Back up a welded mitre in a hoe frame. Two 60 × 60 × 4 mm steel tubes meet there: one runs level, and the other rises outward from it at 30°. Their rear faces are in one plane, and their corners have a radius of 8 mm.

Take the centre of the mitre on that rear plane as the datum. The rising tube ends against a spar 150 mm further out, and that weld has to stay accessible. Behind the joint there is free space.

A sideways push of 2 kN on the frame, over 190 mm, bends the joint by about 0.4 kNm, many times a day. The mitre itself is welded all round. Soil and wet leaves collect here.

One is needed on each side, so 100 a year; ideally they are identical.

The tube alone carries 0.4 kNm at about 28 MPa, so this piece is a second path past the mitre weld, not its main strength. Flat S355, 6 mm thick and laser-cut, lies on the rear faces without any bending. The mitre weld runs under it, so its bead is first ground flush on the rear faces; otherwise the plate rocks on it.

Its outline is drawn round two circles, 34 and 50 mm in radius, joined by straight tangents. It has no sharp corner for a weld to end on. It reaches 130 mm outward and leaves 20 mm to the spar for the welder.

The plate overhangs the rising tube on both edges. The tube's rounded corners then form a groove under it that takes a weld. A 13.5 mm hole over that tube's flat face adds a plug weld in the middle.

The weak side is the level tube, where only about 12 mm laps past the mitre. There the rim weld does all the work. Turned round, the same piece fits the other side.

CAD program (OpenSCAD, mm):

```openscad
// Yoke gusset. Laps the mitre between the level tube and the rising one, on their rear faces.
// y runs outward from the datum and z up; x = 0 is the middle of the plate's thickness, 3 mm behind the datum.

$fn = 192;

CLEAR_12 = 13.5;  // clearance hole, ISO 273
YOKE_GUSSET = [[20, 12, 34], [80, 62, 50]];
YOKE_GUSSET_T = 6;

// The face that a string stretched round discs [x, y, r] encloses.
module round_about(discs) {
    hull()
        for (disc = discs)
            translate([disc[0], disc[1]])
                circle(r = disc[2]);
}

module circles(d, spots) {
    for (spot = spots)
        translate(spot)
            circle(d = d);
}

small = YOKE_GUSSET[0];
large = YOKE_GUSSET[1];

module gusset() {
    rotate([90, 0, 90])
        linear_extrude(height = YOKE_GUSSET_T, center = true)
            difference() {
                round_about([small, large]);
                circles(CLEAR_12, [[(small[0] + large[0]) / 2, (small[1] + large[1]) / 2]]);  // for a plug weld
            }
}

gusset();
```
